Each wheel of a sewer crawler sits on its own axle, which is pushed into the hull from outside. Distances count outward from the machine's middle plane. Two 20 mm bore bearings lie at 68 to 80 and 97 to 109 mm. Between them, from 82 to 96.8, sits a spur gear with a 20 mm bore and a 6 mm key. At two of the four places a bevel gear with the same bore and key fills 42 to 68. Two lip seals for a 19 mm shaft run at 111 to 125. The wheel hub spans 127 to 176. It has a 16 mm bore with a 5 mm key from 127 to 157, where an M6 x 20 screw with a 2 mm washer clamps it. The tyre's middle is at 173 and carries up to 200 N. Torque is 18 N m, with peaks of 32. Sewage reaches the outer seal. The yearly need is 400.

One axle serves all four places, so each has both 6 mm key seats, though two axles leave the inner one empty.

Diameters fall outward from a 26 mm collar, which fills the 2 mm between inner bearing and gear. The seal track is 19 mm, so the outer bearing passes over it without marking it. The 16 mm stub ends at 156.5, half a millimetre inside the hub's bore, so the washer clamps the hub and not the axle.

At the stub's shoulder the wheel load gives 200 × 0.046 = 9.2 N m, or 23 MPa. The peak torque adds 40 MPa in shear on the full section, which leaves room for the key seat.

Stainless 420 resists the water and can be hardened where the lips run. The axle is turned against the tailstock and milled for its keys, and the track is hardened and ground. A 10 mm bore from the inner end saves weight and stops well short of the M6 thread.

The part in build123d (millimetres):

```python
"""Axle."""

from functools import cache
from math import ceil, radians, tan
from build123d import *

CAP, SUNK, BUTTON, GRUB, DOG = "ISO4762", "ISO10642", "ISO7380", "ISO4026", "ISO4028"
SCREWS = {
    "Deck screw": (CAP, 4, 16), "Nose screw": (CAP, 5, 20), "Long deck screw": (CAP, 5, 25),
    "Side cover screw": (CAP, 4, 20), "Rail screw": (CAP, 4, 16), "Carrier screw": (CAP, 3, 12),
    "Axle screw": (CAP, 6, 20), "Wheel screw": (CAP, 6, 16), "Rim bolt": (CAP, 6, 14),
    "Drive block screw": (CAP, 5, 30), "Motor wall screw": (CAP, 4, 16), "Drive motor screw": (CAP, 4, 10),
    "Clutch screw": (CAP, 3, 40), "Bevel gear set screw": (GRUB, 5, 6), "Bevel pinion set screw": (GRUB, 4, 6),
    "Board screw": (CAP, 3, 6), "Modem screw": (CAP, 3, 8), "Shelf screw": (CAP, 5, 25),
    "Box screw": (CAP, 5, 30), "Box lip screw": (CAP, 4, 30), "Box top screw": (CAP, 4, 25),
    "Box cover screw": (BUTTON, 3, 10), "Handle screw": (BUTTON, 4, 8), "Charge cover screw": (BUTTON, 3, 8), "Test plug": (BUTTON, 5, 8),
    "Bail block screw": (CAP, 4, 16), "Grab rail screw": (CAP, 4, 20),
    "Housing screw": (CAP, 5, 16), "Lift carrier screw": (CAP, 5, 16), "Motor bell screw": (CAP, 3, 40),
    "Coupling set screw": (GRUB, 4, 5), "Bay lid screw": (CAP, 2.5, 8), "Collar screw": (BUTTON, 3, 6), "Tilt stop screw": (GRUB, 4, 10),
    "Lift motor screw": (CAP, 3, 10), "Shaft cap screw": (CAP, 3, 10), "Pinch screw": (CAP, 5, 16),
    "Name plate screw": (CAP, 1.6, 3), "Rod set screw": (GRUB, 5, 6), "Lug screw": (SUNK, 5, 12),
    "Duct cover screw": (BUTTON, 3, 8), "Bracket screw": (BUTTON, 3, 8), "Pod screw": (CAP, 3, 30),
    "Pod cover screw": (CAP, 2.5, 8), "Bezel screw": (SUNK, 2, 8), "Ring screw": (SUNK, 2, 8),
    "Lamp board screw": (CAP, 2, 5), "Neck screw": (CAP, 4, 20), "Roll plate screw": (CAP, 2.5, 8),
    "Small motor screw": (SUNK, 2, 6), "Slip ring screw": (CAP, 2, 5), "Gear set screw": (GRUB, 3, 5),
    "Node screw": (CAP, 2, 5), "Head lock screw": (DOG, 8, 20), "Cheek screw": (CAP, 2, 5),
    "Bumper screw": (CAP, 2, 5), "Face screw": (CAP, 2, 10), "Zoom block screw": (CAP, 2, 16),
}
PITCH = {1.6: 0.35, 2: 0.4, 2.5: 0.45, 3: 0.5, 4: 0.7, 5: 0.8, 6: 1, 8: 1.25}
BEARINGS = {"6004": (20, 42, 12), "6201": (12, 32, 10), "3200": (10, 30, 14), "6803": (17, 26, 5), "6805": (25, 37, 7), "6801": (12, 21, 5)}
KEY_DEPTH = {3: (1.8, 1.4), 4: (2.5, 1.8), 5: (3, 2.3), 6: (3.5, 2.8)}  # DIN 6885, by width: in the shaft, in the hub
SLIP = 0.02
HULL_X = 80
COVER_T = 16
SIDE_X = HULL_X + COVER_T
AXLE_D, AXLE_END, AXLE_COLLAR, STUB_D, HUB_FROM, HUB_SEAT = 20, 42, 82, 16, 127, 157
AXLE_KEYS, HUB_KEY, AXLE_BORE, AXLE_BORE_TO = (57, 89.5), 142, 10, 105
AXLE_LAND = 19  # the seals' track, under the bearing's bore so that the bearing passes it untouched
X, Y, Z = Vector(1, 0, 0), Vector(0, 1, 0), Vector(0, 0, 1)
CUT = Mode.SUBTRACT


def frame(origin, way, first=None):
    """A place whose Z points along way, and its X along first."""
    return Location(Plane(origin=origin, x_dir=first, z_dir=way))


def on(way, level, points):
    """Places on the face that looks along way at that level; each point has the other two coordinates."""
    k = [abs(c) for c in way].index(1)
    return [frame((*p[:k], level, *p[k:]), way, Y if k == 0 else X) for p in points]


def across(axis, level=0):
    """The sketch plane square to an axis at that level, whose own axes are the other two in order."""
    return {"x": Plane.YZ.offset(level), "y": Plane.XZ.offset(-level), "z": Plane.XY.offset(level)}[axis]


def prism(sketch, axis, start, end, mode=Mode.ADD):
    way = {"x": X, "y": Y, "z": Z}[axis]
    extrude(across(axis, start) * sketch, amount=abs(end - start), dir=way * (1 if end > start else -1), mode=mode)


def figure(*points):
    with BuildSketch() as s:
        Polygon(*points, align=None)
    return s.sketch if s.face().normal_at().Z > 0 else figure(*points[::-1])


def spun(*points):
    """The solid that a half section (radius, z) gives about Z."""
    with BuildPart() as p:
        revolve(Plane.XZ * figure(*points), Axis.Z)
    return p.part


def turned(start, outside, inside=(), edge=0.5, mode=Mode.ADD):
    """A stepped round about Z; each step is (diameter, z at its end). Open edges get a lead-in chamfer."""
    def stair(steps):
        ends = [start] + [z for _, z in steps]
        return [(d / 2, z) for (d, _), *both in zip(steps, ends, ends[1:]) for z in both]

    points = stair(outside) + stair(inside or [(0, outside[-1][1])])[::-1]
    points = [Vector(*p) for p in points]
    near = lambda k: points[k % len(points)]
    convex = lambda k: (near(k) - near(k - 1)).cross(near(k + 1) - near(k)).Z > 0
    section = []
    for k, corner in enumerate(points):
        legs = [near(k + way) - corner for way in (-1, 1)]
        at_groove = any(not convex(k + way) and not convex(k + 2 * way) for way in (-1, 1))
        if edge and corner.X and convex(k) and not at_groove and min(leg.length for leg in legs) > 2 * edge:
            section += [corner + leg.normalized() * edge for leg in legs]
        else:
            section.append(corner)
    add(spun(*[(p.X, p.Y) for p in section]), mode=mode)


def cut_at(places, tool):
    with Locations(*places):
        add(tool, mode=CUT)


def bore(places, *steps, lead=0):
    """Stepped holes; each step is (diameter, depth from the mouth)."""
    depths = [0] + [depth for _, depth in steps]
    side = [(d / 2, -z) for (d, _), *both in zip(steps, depths, depths[1:]) for z in both]
    mouth = [(side[0][0] + lead, 0), (side[0][0], -lead)] if lead else side[:1]
    cut_at(places, spun((0, 0), *mouth, *side[1:], (0, -depths[-1])))


def threaded(places, d, reach, pitch=None):
    """Blind threads for a screw that goes in so far, with run-out and drilled room under it."""
    pitch = pitch or PITCH[d]
    thread, drilled = (ceil(10 * (reach + k * pitch) - 0.01) / 10 for k in (1.5, 3.1))
    bore(places, (d, thread), (round(d - pitch, 2), drilled))


def tapped(places, screw, grip):
    threaded(places, SCREWS[screw][1], SCREWS[screw][2] - grip)


def key_seat(d, width, length, at):
    """A DIN 6885 seat on the +X side of a shaft along Z."""
    with BuildSketch() as s, Locations((0, at)):
        SlotOverall(length, width, rotation=90)
    prism(s.sketch, "x", d / 2 - KEY_DEPTH[width][0], d, CUT)


OUTER_BEARING = SIDE_X + 1
AXLE_LAND_FROM = OUTER_BEARING + BEARINGS["6004"][2] + 0.5


@cache
def make_axle():
    with BuildPart() as p:
        turned(AXLE_END, [(AXLE_D, HULL_X), (26, AXLE_COLLAR), (AXLE_D, AXLE_LAND_FROM), (AXLE_LAND, HUB_FROM), (STUB_D - SLIP, HUB_SEAT - 0.5)], edge=0.4)
        add(spun((0, AXLE_END), (AXLE_BORE / 2, AXLE_END), (AXLE_BORE / 2, AXLE_BORE_TO), (0, AXLE_BORE_TO + AXLE_BORE / 2 / tan(radians(70)))), mode=CUT)
        for z in AXLE_KEYS:
            key_seat(AXLE_D, 6, 14, z)
        key_seat(STUB_D, 5, 22, HUB_KEY)
        tapped(on(Z, HUB_SEAT - 0.5, [(0, 0)]), "Axle screw", 2.5)
    return p.part


result = make_axle()
```
